To change a large breaker, an electrician takes off the outer trim and then the cover over the cable gutter beside it, and that cover is the part wanted here, 2,000 a year, for a panelboard in a dry plant room. With x outward from the breaker opening's edge, y from the middle of its length and z from the supports, two fixed end walls stand at y = ±286.5, each with a ledge 1.52 mm thick, 14 deep and reaching from x = 26 to 56, its top at z = 0, and an ear with a screw hole at x = 202.5, y = ±270.5, its underside at z = 70.5. The inner edge has to stay down when pushed or pulled although no screw can be reached there, 12 mm of outward travel is free once the outer trim is off, and the cover must be earthed through its supports.

The inner edge lies on ledges 70 mm lower than the ears at the outer edge, so the strip is a stepped sheet: a floor 116 mm wide, an upright, and a shelf that tucks under the ears. I laser-cut it from 1.52 mm steel, bend it on the brake and powder coat it, with the screw seats masked for the earth path.

Screws are possible only at the outer edge. At each end of the floor a small hook therefore turns down and reaches 8 mm under the ledge, with 0.6 mm of play. The 12 mm slide draws it 4 mm clear, and the strip can be tilted out.

Two clinch nuts in the shelf take screws from the front through the ears, so no loose nut can fall among the cables.

The strip is 569 mm long, which leaves 2 mm to each end wall. A 12 mm flange turned down along the breaker opening stiffens that long free edge.

The part in CadQuery (millimetres):

```python
"""Wide strip. Here z = 0 is the top of the floor, 1.52 above the tops of the ledges."""

import cadquery as cq

GA16 = 1.52
RELIEF = 0.5  # corner notches reach this far past a bend
CLINCH_M6_HOLE = 8.7
CORNER_R = 3
DEAD_Z = 208
DEAD_SEAT = DEAD_Z - GA16
POLE, POLES = 38.1, 15
BAY_L = POLES * POLE + 1.5
STRIP_Z = 136
WIDE_X, WIDE_STEP_X = 238, 354
STRIP_FLANGE = 12
HOOK_X = (58, 78)
HOOK_TIP = 48
HOOK_PLAY = 0.6
HOOK_RELIEF = 2
STRIP_GAP = 2
STRIP_EDGE = 452
STRIP_SCREW_X = 440.5
STRIP_SCREW_Y = 16
DIMPLE_H = GA16
STEP_Z = DEAD_SEAT - DIMPLE_H
BEND_IN, BEND_OUT = GA16, 2 * GA16


def setback(t):
    """From a flange's outer face to the end of its corner notch."""
    return 2 * t + RELIEF


floor = WIDE_STEP_X - WIDE_X
width = STRIP_EDGE - WIDE_X

y, rise, (root, heel) = BAY_L / 2 - STRIP_GAP, STEP_Z - STRIP_Z, HOOK_X

# Stepped sheet with a flange along its low edge
strip = (
    cq.Workplane("XZ")
    .moveTo(width, rise)
    .lineTo(floor + BEND_OUT, rise)
    .tangentArcPoint((floor, rise - BEND_OUT), relative=False)
    .lineTo(floor, BEND_IN)
    .tangentArcPoint((floor - BEND_IN, 0), relative=False)
    .lineTo(BEND_OUT, 0)
    .tangentArcPoint((0, -BEND_OUT), relative=False)
    .lineTo(0, -STRIP_FLANGE)
    .lineTo(GA16, -STRIP_FLANGE)
    .lineTo(GA16, -GA16 - BEND_IN)
    .tangentArcPoint((GA16 + BEND_IN, -GA16), relative=False)
    .lineTo(floor + GA16 - BEND_OUT, -GA16)
    .tangentArcPoint((floor + GA16, BEND_OUT - GA16), relative=False)
    .lineTo(floor + GA16, rise - GA16 - BEND_IN)
    .tangentArcPoint((floor + GA16 + BEND_IN, rise - GA16), relative=False)
    .lineTo(width, rise - GA16)
    .close()
    .extrude(y, both=True)
)

# Relief notches beside the hooks
notch = setback(GA16)
notches = (
    cq.Workplane("XY")
    .pushPoints([((HOOK_TIP + heel) / 2, i * (y - notch / 2)) for i in (-1, 1)])
    .rect(heel - HOOK_TIP + 2 * HOOK_RELIEF, notch)
    .extrude(-GA16)
)
strip = strip.cut(notches)

# Hooks: a bent tab at each end, with a finger pointing to the low edge
tab = (
    cq.Workplane("YZ", origin=(root, 0, 0))
    .moveTo(0, 0)
    .lineTo(y - BEND_OUT, 0)
    .tangentArcPoint((y, -BEND_OUT), relative=False)
    .lineTo(y, -STRIP_FLANGE)
    .lineTo(y - GA16, -STRIP_FLANGE)
    .lineTo(y - GA16, -GA16 - BEND_IN)
    .tangentArcPoint((y - GA16 - BEND_IN, -GA16), relative=False)
    .lineTo(0, -GA16)
    .close()
    .extrude(heel - root)
)
finger = -2 * GA16 - HOOK_PLAY
hook = tab.union(
    cq.Workplane("XZ", origin=(0, y, 0))
    .moveTo(HOOK_TIP, -STRIP_FLANGE)
    .rect(root - HOOK_TIP, finger + STRIP_FLANGE, centered=False)
    .extrude(GA16)
    .edges("|Y and <X")
    .fillet(CORNER_R)
)
strip = strip.union(hook.mirror("XZ", union=True))

# Clinch nut holes
screws = (
    cq.Workplane("XY", origin=(0, 0, rise))
    .pushPoints([(width + STRIP_SCREW_X - STRIP_EDGE, i * (BAY_L / 2 - STRIP_SCREW_Y)) for i in (-1, 1)])
    .circle(CLINCH_M6_HOLE / 2)
    .extrude(-GA16)
)

result = strip.cut(screws)
```
